- Puts two resistor windings in series by joining their end caps.
- Datum: the midpoint between the caps, in the plane of their end faces.
- Caps: stainless steel, centres 12.5 mm either side of the datum. Each face is flat to 6.5 mm from its centre, then curves away.
- A ceramic holder covers the joint. Its channel between the caps is 8.5 mm wide, and its flat floor lies against the link's back.
- It must be joined to both caps from the outer side only, since the caps are closed behind.
- 2.3 A at most, in pulses of 12 s. Surrounded by cement and ceramic at 300 °C or more.
- 4,000 a year.

A flat strip is enough, because both faces lie in one plane. I blank it from 0.5 mm stainless 304, which welds readily to the stainless caps, stands the heat and is thin enough for spot welds from one side.

It is 8 mm wide, with 0.25 mm of play on each side of the channel. The length is 35 mm, so it runs 5 mm past each cap's centre. With the corners rounded to 1 mm, that end reaches at most 6 mm from the centre, still on the flat, so all of it can bear for welding.

The section is 4 mm². Over the 25 mm between centres that is about 5 milliohm, so the link itself makes only about 0.03 W at 2.3 A.

The model, in CadQuery:

```python
"""Series link."""

import cadquery as cq

CAP_T = 0.5
CAP_R = 1
LINK_L, LINK_W = 35, 8

link = (
    cq.Workplane("XZ")
    .rect(LINK_W, LINK_L)
    .extrude(CAP_T)
    .edges("|Y")
    .fillet(CAP_R)
)

result = link
```
